We need the top platform of a small four-wheeled teaching robot, 600 a year. The datum is the robot's centre, with the nose toward -x.

It rests on four M3 posts at x -37, y ±93 and x 114, y ±81. On top it carries:
- a laser scanner on M3 posts, 44 by 37 mm about x -36.5
- two camera hinges, M3 at x -113, y ±16.5 and ±35.5
- a circuit stack, M2.5, 49 by 58 mm about x 45.5

Underneath hangs a small board, M2.5 at x -74 and -59, y -70 and -41. A charging box hangs from M4 screws at x 119, y ±57.

Leads come up on the right, along y 70 from x 25 to 77, and near x 94, y 37. Their plugs measure up to 18 by 6 mm. The scanner's lead drops at x -40, y 0, and the camera's at x 13, y 38. All leads need lined edges.

The payload is 38 N, anywhere between the posts. Indoor use; weight matters.

Everything here bolts to one level, so a flat plate does the job: 5052-H32, 2 mm thick, laser cut with no bends. At 600 a year a stamping die has little to offer, and the laser makes every hole and slot in one pass.

The posts stand 151 mm apart lengthwise. The weakest section is near x 64, where the slots leave about 105 mm of width. With 38 N there the bending moment is 38 × 101 × 50 / 151 = 1,270 N mm, which gives some 18 MPa, so 2 mm is ample and the plate stays light.

The lead openings are sized for the plugs plus a 0.8 mm rubber lining: 60 by 13 mm along the right side, 22 by 9 at x 94, and 18 by 8 for the scanner and camera leads. Most slots are mirrored about the centreline; the long window is on the right only.

Screw holes are 3.4 mm for M3, 2.7 for M2.5 and 4.5 for M4. The outline runs from x -142 to 126 and is 200 mm across at its widest, just ahead of the front posts, so these have metal outside them.

The part in CadQuery (millimetres):

```python
"""Upper deck."""

import cadquery as cq

m25_clear = 2.7
m3_clear = 3.4
m4_clear = 4.5
deck_t = 2
seam_x = -43
deck_half = 100
nose_edge = [(-142, 45, 4), (-113, 80, 4), (-70, 80, 24), (-55, deck_half, 6)]  # x, y, corner radius
tail_edge = [(20, 94, 60), (80, 83, 30), (97, 83, 30), (118, 89, 2), (126, 66, 4)]
tail_x = 120
post_spots = [(x, side * y) for x, y in ((-37, 93), (114, 81)) for side in (-1, 1)]
camera_slot = (13, 38, 18, 8, 90)
tail_slot = (94, 37, 22, 9, 90)
lidar_slot = (-40, 0, 18, 8, 90)
upper_holes = [(22, -8, 76), (5, 17, 77), (5, -114, 55), (4, -133, 0), (4, -133, 10), (3, 0, 22), (3, 31, 18), (3, 72, 38), (3, 109, 17), (3, 97, 73), (2.5, -53, 53)]
upper_slots = [camera_slot, (51, 37, 28, 8, 0), (64, 0, 38, 9, 90), tail_slot, lidar_slot]  # mirrored in y
cable_window = (51, 70, 60, 13, 0)  # on the right only
lidar_x = -36.5
lidar_grid = (44, 37)
tilt_x = -128
hinge_y = 26
hinge_base_holes = [(15, -9.5), (15, 9.5)]
stack_x = 45.5
stack_grid = (49, 58)
adapter_xy = (-63, -55.5)
adapter_holes = [(x, y) for x in (-11, 4) for y in (-14.5, 14.5)]
arm_y = 57
arm_screw_x = 119


def outline(corners):
    """A sketch through corners (x, y, radius)."""
    points = [(x, y) for x, y, _ in corners]
    face = cq.Sketch().polygon(points + points[:1])
    for x, y, radius in corners:
        face = face.reset().vertices(cq.NearestToPointSelector((x, y, 0))).fillet(radius)
    return face.reset()


def both_sides(rows, at):
    """Rows and their mirror images; at is the place of y in a row."""
    return [r for row in rows for r in ([row, (*row[:at], -row[at], *row[at + 1:])] if row[at] else [row])]


def grid(x, size):
    return [(x + i * size[0] / 2, j * size[1] / 2) for i in (-1, 1) for j in (-1, 1)]


def sized(d, spots):
    return [(d, *spot) for spot in spots]


def mirrored_edge(half):
    return half + [(x, -y, r) for x, y, r in half[::-1] if y]


stack_spots = grid(stack_x, stack_grid)
lidar_spots = grid(lidar_x, lidar_grid)
adapter_spots = [(adapter_xy[0] + x, adapter_xy[1] + y) for x, y in adapter_holes]
hinge_spots = [(tilt_x + x, side * hinge_y + y) for side in (-1, 1) for x, y in hinge_base_holes]
arm_spots = [(arm_screw_x, -arm_y), (arm_screw_x, arm_y)]

edge = outline(mirrored_edge([*nose_edge, (seam_x, deck_half, 30), *tail_edge, (tail_x, 0, 200)]))
holes = (both_sides(upper_holes, 2) + sized(m3_clear, post_spots + lidar_spots + hinge_spots)
         + sized(m25_clear, stack_spots + adapter_spots) + sized(m4_clear, arm_spots))

result = cq.Workplane("XY").placeSketch(edge).extrude(deck_t)
for d in sorted({h[0] for h in holes}):
    result = result.pushPoints([h[1:] for h in holes if h[0] == d]).circle(d / 2).cutBlind(deck_t)
for x, y, length, width, turn in both_sides(upper_slots, 1) + [cable_window]:
    result = result.pushPoints([(x, y)]).slot2D(length, width, turn).cutBlind(deck_t)
```
